The toy robot needs an antenna on its head, purely for looks, in its own colour. It plugs into a 3 mm thick wooden base on the crown, through a slot 6.9 mm long and 3 mm wide; below the base lies the closed top of the head. Above the base 25 mm is free.

Children aged eight and up will handle it, so it may have no point. If the robot falls over, its full 2.1 N can press sideways on the tip. It has to go in by hand, stay in without glue, and suit a run of 20,000 a year.

A visible ornament that must survive a fall should be short and broad at the foot. I cut it by laser from 3 mm plywood, printed yellow on one face.

It stands 14.5 mm above the base and ends in a disc 8.4 mm across, so there is no point to poke anyone. The stem tapers from 10 mm at the foot to 6.3 mm where it meets the disc.

The 10 mm foot is wider than the slot and rests on the base as a shoulder. Below it a tab 7 mm wide goes 3 mm down, the base's full thickness, and stops level with its underside. The tab is 0.1 mm longer than the slot and grips by its cut ends; 0.5 mm lead-ins let a child start it.

The weakest section is the tab's root, bent across the sheet: 2.1 x 14.5 = 30 N mm, and 30/10.5 = 3 MPa.

The part in build123d (millimetres):

```python
"""Antenna, lying flat: y is the height above the base's top, z the sheet's thickness."""

from build123d import *

PLY = 3  # the sheet is bought sanded to 2.9 to 3.0; slots are this wide, and grip a tab by its cut ends only
LEAD_IN = 0.5  # chamfer on the corners of each tab
ANTENNA_H, ANTENNA_BALL, ANTENNA_NECK, ANTENNA_FOOT, ANTENNA_TAB = 14.5, 8.4, 6, 10, 7


def tab(xs, ys):
    """A rectangle with a lead-in on each corner; corners that lie inside the piece vanish in it."""
    (x0, x1), (y0, y1), c = sorted(xs), sorted(ys), LEAD_IN
    Polygon((x0 + c, y0), (x1 - c, y0), (x1, y0 + c), (x1, y1 - c), (x1 - c, y1), (x0 + c, y1), (x0, y1 - c), (x0, y0 + c), align=None)


def about(middle, width):
    return (middle - width / 2, middle + width / 2)


def both(points):
    """An outline and its mirror image across x = 0."""
    return [*points, *[(-x, y) for x, y in reversed(points)]]


ball = ANTENNA_H - ANTENNA_BALL / 2
with BuildPart() as part:
    with BuildSketch():
        Polygon(*both([(ANTENNA_FOOT / 2, 0), (ANTENNA_NECK / 2, ball - ANTENNA_BALL / 4)]), align=None)
        with Locations((0, ball)):
            Circle(ANTENNA_BALL / 2)
        tab(about(0, ANTENNA_TAB), (-PLY, PLY))
    extrude(amount=PLY)

result = part.part
```
